- Leads a flat cable, 6.5 mm wide, from a slot in a robot's turret wall to the place where it starts its free loop over the moving shoulder.
- Datum: the centre of that slot, on the wall's inner face. The slot is 22 mm long, level, and 9 mm high.
- M3 threads in the wall, 17 and 26 mm below the slot's centre.
- The loop must start 54 mm from the wall, rising straight up, with the cable's width square to the wall. A stick-on clip, 10 x 6 mm, holds it there.
- Moving wheels fill a 50 mm radius round the shoulder axis, which lies 66 mm ahead of the slot and 8 mm below it.
- Load: about 2 N from the loop, at every move of the arm.
- The cable must not chafe. 150 a year.

The cable needs a floor to lie on and an upright face to leave from. One piece of 1.5 mm 5052-H32, laser-cut and bent, gives both.

A foot with two 3.4 mm holes lies on the wall. At the slot's lower edge it bends into a shelf 12 mm wide, nearly twice the cable's width, that reaches 60 mm from the wall. From the shelf's end a tab turns forward and then 13 mm up, centred 54 mm from the wall. The clip sticks to it, and the loop rises from there.

The tab's front is 53 mm from the shoulder axis, 3 mm clear of the wheels.

The loop's 2 N on a 54 mm lever gives 24 MPa in the shelf, so it won't tire. Tumbling rounds every edge that the cable might rub on. Nothing here needs a coat.

CAD program (FreeCAD, mm):

```python
"""Cable bracket.

x runs forward, y up, and z from the wall into the turret. The slot's centre, on the wall's inner face, is at (0, 379, -76).
"""

import math
import FreeCAD as App
import Part
from FreeCAD import Vector

CLEAR = {2: 2.4, 3: 3.4, 4: 4.5, 5: 5.5, 6: 6.6}  # ISO 273 medium
CHEEK_Z = 76
SKIN_T = 1.5
RIBBON_SCREW_Y = (353, 362)
RIBBON_LANE = -22
SHELF_Y, SHELF_W, TAB_X, TAB_H = 374, 12, 12, 13  # the flat cable's bracket


def polar(r, turn, about=(0, 0)):
    return about[0] + r * math.cos(math.radians(turn)), about[1] + r * math.sin(math.radians(turn))


def bent_sheet(place, line, t, r, width):
    """A sheet with one square bend to the left: its middle line runs along x, then along y, of its place."""
    (x0, y0), (x1, _), (_, y2) = line
    h = t / 2
    centre = (x1 - h - r, y0 + h + r)

    def at(x, y):
        return Vector(x, y, -width / 2)

    def bend(radius, turns):
        return Part.Arc(*[at(*polar(radius, turn, centre)) for turn in turns]).toShape()

    def side(a, b):
        return Part.LineSegment(at(*a), at(*b)).toShape()

    section = Part.Wire([
        side((x0, y0 - h), (centre[0], y0 - h)),
        bend(r + t, (-90, -45, 0)),
        side((x1 + h, centre[1]), (x1 + h, y2)),
        side((x1 + h, y2), (x1 - h, y2)),
        side((x1 - h, y2), (x1 - h, centre[1])),
        bend(r, (0, -45, -90)),
        side((centre[0], y0 + h), (x0, y0 + h)),
        side((x0, y0 + h), (x0, y0 - h)),
    ])
    sheet = Part.Face(section).extrude(Vector(0, 0, width))
    return sheet.transformed(place.toMatrix())


# x along the part's y, y along its z
RIBBON_PLACE = App.Placement(Vector(0, 0, 0), App.Rotation(Vector(1, 1, 1), 120))
RIBBON_LINE = [(RIBBON_SCREW_Y[0] - 5, SKIN_T / 2 - CHEEK_Z), (SHELF_Y, SKIN_T / 2 - CHEEK_Z), (SHELF_Y, RIBBON_LANE + SHELF_W / 2)]
TAB_PLACE = App.Placement(Vector(0, 0, RIBBON_LANE), App.Rotation())
TAB_LINE = [(0, SHELF_Y), (TAB_X, SHELF_Y), (TAB_X, SHELF_Y + TAB_H)]

bracket = bent_sheet(RIBBON_PLACE, RIBBON_LINE, SKIN_T, 1.5, SHELF_W)
bracket = bracket.fuse(bent_sheet(TAB_PLACE, TAB_LINE, SKIN_T, 1.5, SHELF_W)).removeSplitter()
for y in RIBBON_SCREW_Y:
    bracket = bracket.cut(Part.makeCylinder(CLEAR[3] / 2, SKIN_T, Vector(0, y, -CHEEK_Z)))

result = bracket
Part.show(result)
```
